Design the water tube that cools the lower casing and the foreline of an oil diffusion pump. The casing is welded and leak tested before the tube goes on.

- Heights count from the pump's foot, distances "out" from its axis towards the foreline, on the left.
- Body: 184 mm across.
- Foreline: a cone on an axis at height 155, tapering 11° a side to 42 mm across at 203 mm out; then a 42 mm neck, and a 42 mm riser at 254 mm out. A 127 mm flange closes the riser.
- Water arrives from a 6.5 mm sleeve at height 256, 96.5 mm behind the pump's axis, heading left.
- It leaves through a 6.5 mm hole in the left flank of a port, at height 258 and 27 mm behind the riser's axis.
- A copper temperature strap lies under the cone from 115 to 157 mm out. Its inner end must meet the tube.
- Water: 1 l/min at 4 bar, one path.
- Yearly need: 300.

The tube has to circle three axes, and the riser already carries its flange, so a finished coil could not be slid on. It is wound on the casing instead and dressed down onto the cone. That asks for soft tube, and annealed copper also conducts well and takes silver braze.

The tube measures 6.35 x 0.9 mm. It makes about four turns on the body, three on the cone and neck, and two and a half on the riser.

The strap decides the path under the cone. One turn crosses the underside 112 mm out, so the tube's flank meets the strap's end. Farther out, the tube runs lengthwise along the cone's front flank and leaves the rest of the strap's place free.

The length is about 3.8 m. At 1 l/min the 4.55 mm bore takes 0.038 x 3.8 / 0.00455 x 525 = 17 kPa, so one path without branches is affordable.

CAD program (CadQuery, mm):

```python
"""Lower coil."""

import cadquery as cq
from math import acos, atan2, cos, degrees, hypot, radians, sin, tan

LOWER_R = 92
FORE_D = 42
FORE_X = -254
FORE_Z = 155
CONE_X = -203
CONE_ANGLE = 11
CONE_SLOPE = tan(radians(CONE_ANGLE))
TUBE_D, TUBE_WALL, BEND_R = 6.35, 0.9, 14
LIE = TUBE_D / 2 + 0.075  # tube centre over the wall, with the braze gap
SIDE_HOLE = 6
WATERWAY = 5
WATER_OUT = cq.Vector(FORE_X, FORE_D / 2, 258)
SPLICE = cq.Vector(0, LOWER_R + 4.5, 256)  # the tube starts in the middle of the sleeve
STRAP_TURN_X = -112


def polar(r, angle, z=0):
    return cq.Vector(r * cos(radians(angle)), r * sin(radians(angle)), z)


def cone_r(x):
    return FORE_D / 2 + max(x - CONE_X, 0) * CONE_SLOPE


def by_cone(x, angle, lift=0):
    """The centre of a tube that lies on the foreline; the angle runs from its top toward the front."""
    p = polar(cone_r(x) + LIE * hypot(1, CONE_SLOPE) + lift, angle)
    return cq.Vector(x, -p.y, FORE_Z + p.x)


BODY_AXIS = cq.Plane.XY()
RISER_AXIS = cq.Plane((FORE_X, 0, 0), (-1, 0, 0), (0, 0, -1))
BODY_TURNS = [
    SPLICE, SPLICE + cq.Vector(-13, 0, 0), (BODY_AXIS, LOWER_R + LIE, 3),
    polar(LOWER_R + LIE, 60, 190), (BODY_AXIS, LOWER_R + LIE, 0), polar(LOWER_R + LIE, 140, 194)]
CONE_TRACK = [(-102.5, -16), (-103, 0), (-101.5, 25), (-94, 90), (-100, 180), (-98, 270), (-113, 360), (-108, 450), (STRAP_TURN_X, 540), (-113, 630), (-127, 720), (-125, 770),
              (-125, 810), (-138, 834), (-170, 836), (-205, 840), (-224, 865), (-231, 930), (-232, 990), (-230, 1050)]
RISER_TURNS = [
    polar(FORE_D / 2 + LIE, -20, 181.5) + cq.Vector(FORE_X, 0, 0), (RISER_AXIS, FORE_D / 2 + LIE, 2),
    WATER_OUT + cq.Vector(-18, SIDE_HOLE, 0), WATER_OUT + cq.Vector(-WATERWAY / 2, SIDE_HOLE, 0)]


def wrap(before, plane, radius, turns, after):
    """The helix that a tube follows round an axis, from one corner to the next."""
    p, q = plane.toLocalCoords(before), plane.toLocalCoords(after)
    start = degrees(atan2(p.y, p.x) + acos(min(1, radius / hypot(p.x, p.y))))
    end = degrees(atan2(q.y, q.x) - acos(min(1, radius / hypot(q.x, q.y))))
    rise = q.z - p.z
    foot = cq.Location(plane) * cq.Location(cq.Plane((0, 0, p.z), polar(1, start), (0, 0, rise)))
    pitch = abs(rise) / (turns + (end - start) % 360 / 360)
    return cq.Wire.makeHelix(pitch, abs(rise), radius, lefthand=rise < 0).Edges()[0].moved(foot)


def bent_line(corners):
    """Straights from corner to corner, with a bend at each corner between."""
    edges, start = [], corners[0]
    for a, b, c in zip(corners, corners[1:], corners[2:]):
        u, v = (b - a).normalized(), (c - b).normalized()
        reach = BEND_R * tan(u.getAngle(v) / 2)
        bend_start, bend_end = b - u * reach, b + v * reach
        edges += [cq.Edge.makeLine(start, bend_start), cq.Edge.makeTangentArc(bend_start, u, bend_end)]
        start = bend_end
    return edges + [cq.Edge.makeLine(start, corners[-1])]


def centre_line(route):
    """The straights, bends and helices of a coil, in order."""
    edges, corners = [], []
    for k, item in enumerate([*route, None]):
        if isinstance(item, cq.Vector):
            corners.append(item)
            continue
        helix = [wrap(route[k - 1], *item, route[k + 1])] if item else []
        corners += [h.startPoint() for h in helix]
        if (corners[-1] - corners[0]).Length > 1:
            edges += bent_line(corners)
        edges, corners = edges + helix, [h.endPoint() for h in helix]
    return edges


def shorten(edge, start=0, end=0):
    """The edge with a length taken off its start or its end."""
    curve, place, length = edge._geomAdaptor(), edge.location(), edge.Length()
    first = edge.paramAt(start / length) if start else curve.FirstParameter()
    last = edge.paramAt(1 - end / length) if end else curve.LastParameter()
    return edge.located(cq.Location()).trim(first, last).moved(place)


def tube(path, d, wall):
    """The swept outside and bore, closed by a ring at each end."""
    start, along = path[0].startPoint(), path[0].tangentAt(0)
    spine = cq.Wire.assembleEdges(path)
    skins = [cq.Solid.sweep(cq.Wire.makeCircle(r, start, along), [], spine).Faces() for r in (d / 2, d / 2 - wall)]
    outer, inner = ([f for f in skin if f.geomType() == "PLANE"] for skin in skins)
    ends = [cq.Face.makeFromWires(a.outerWire(), [b.outerWire()]) for a, b in zip(outer, inner)]
    sides = [f for skin in skins for f in skin if f.geomType() != "PLANE"]
    return cq.Solid.makeSolid(cq.Shell.makeShell(ends + sides))


def lower_line():
    body, riser = centre_line(BODY_TURNS), centre_line(RISER_TURNS)
    track = cq.Edge.makeSpline([cq.Vector(*p) for p in CONE_TRACK])
    points = [by_cone(p.x, p.y) for p in (track.positionAt(k / 90) for k in range(91))]
    cone = cq.Edge.makeSpline(
        [body[-1].endPoint(), *points, riser[0].startPoint()],
        tangents=[body[-1].tangentAt(1), riser[0].tangentAt(0)], scale=False)
    return [*body, cone, *riser]


def coil(first, *rest):
    path = [first]
    for edge in rest:
        if degrees(path[-1].tangentAt(1).getAngle(edge.tangentAt(0))) > 0.01:  # the lead of a helix sets in over 4 mm
            last, edge = shorten(path[-1], end=2), shorten(edge, start=2)
            lead = cq.Edge.makeSpline(
                [last.endPoint(), edge.startPoint()], tangents=[last.tangentAt(1), edge.tangentAt(0)])
            path[-1:] = [last, lead]
        path.append(edge)
    return tube(path, TUBE_D, TUBE_WALL)


result = cq.Workplane(obj=coil(*lower_line()))
```
